Where a lift's crossmember meets a column, a cover spans the two and carries electrical parts. Datum: column axis; x toward the vehicle, y across, in mm.
- Column top, 6 mm wall: 170 wide from x -110 to -30, then 280 wide to x 55. A crossmember end plate continues to x 70.
- Crossmember: 80 square tube with 12 corner radii, its top level with the column's, running from the end plate on a line through the axis, 30° from x toward +y.
- Vertical oil pipe, 10 diameter, at (-92, 30).
- Terminal box on top: M6 screws at (-10, -45) and (-60, -45), cords in 16 mm grommets at (-35, -60) and (-35, -30). Earth screw M6 at (35, -45).
- A rope pulley bracket hangs below near (-84, -9); rope pull about 70 N.
- The same piece must serve the opposite, mirror-image column.
- 800 a year.

Loads are small, so a flat plate of S235 is enough, laser cut and painted black after welding. It is 6 mm thick, which gives the M6 screws one diameter of thread.

The outline follows the stepped column top and stops at x 64, leaving a 6 mm ledge on the end plate for a weld. A tongue runs 260 mm from the axis along the crossmember. It is 56 mm wide, exactly the flat between the tube's corner radii, so it lies flat right up to its welded edges.

The oil pipe gets a 30 mm hole, shifted 5 mm forward of the pipe. Centred on the pipe, it would leave only 3 mm of plate to the rear edge; shifted, it leaves 8 mm and still clears the pipe by 5 mm.

Being flat, with holes straight through, the plate is simply turned over for the other column.

CAD program (CadQuery, mm):

```python
"""Beam cap."""

import cadquery as cq

TURN = 30
COLUMN_T = 6
COLUMN_R = 10
BACK = -110
STEP = -30
FRONT = 55
BACK_W = 170
WING_W = 280
WING_X, CAP_T = (STEP + FRONT) / 2, 6
BEAM, BEAM_T, BEAM_X, TONGUE = 80, 6, 70, 260
CAP_HOLE = 30
JUNCTION_AT = (-35, -45)
JUNCTION_SCREWS = 50
EARTH_AT = (35, -45)
CAP_TAPS = [(JUNCTION_AT[0] + x * JUNCTION_SCREWS / 2, JUNCTION_AT[1]) for x in (1, -1)] + [EARTH_AT]
CORD_HOLES = [(JUNCTION_AT[0], JUNCTION_AT[1] + y) for y in (-15, 15)]
LINE_X = -92
LINE_Y = 30
CORD_HOLE = 16

wings = (
    cq.Workplane("XY", origin=(STEP, 0, 0))
    .box(BEAM_X - CAP_T - STEP, WING_W, CAP_T, centered=(False, True, True))
    .edges("|Z")
    .fillet(COLUMN_R + COLUMN_T)
)
back = (
    cq.Workplane("XY", origin=(BACK, 0, 0))
    .box(WING_X - BACK, BACK_W, CAP_T, centered=(False, True, True))
    .edges("|Z")
    .fillet(COLUMN_R + COLUMN_T)
)
tongue = (
    cq.Workplane("XY")
    .box(TONGUE, BEAM - 4 * BEAM_T, CAP_T, centered=(False, True, True))
    .rotate((0, 0, 0), (0, 0, 1), TURN)
)

result = (
    wings.union(back)
    .union(tongue)
    .faces(">Z")
    .workplane(origin=(0, 0, 0))
    .pushPoints([(LINE_X + CAP_HOLE / 6, LINE_Y)])
    .hole(CAP_HOLE)
    .pushPoints(CORD_HOLES)
    .hole(CORD_HOLE)
    .pushPoints(CAP_TAPS)
    .hole(6)
)
```
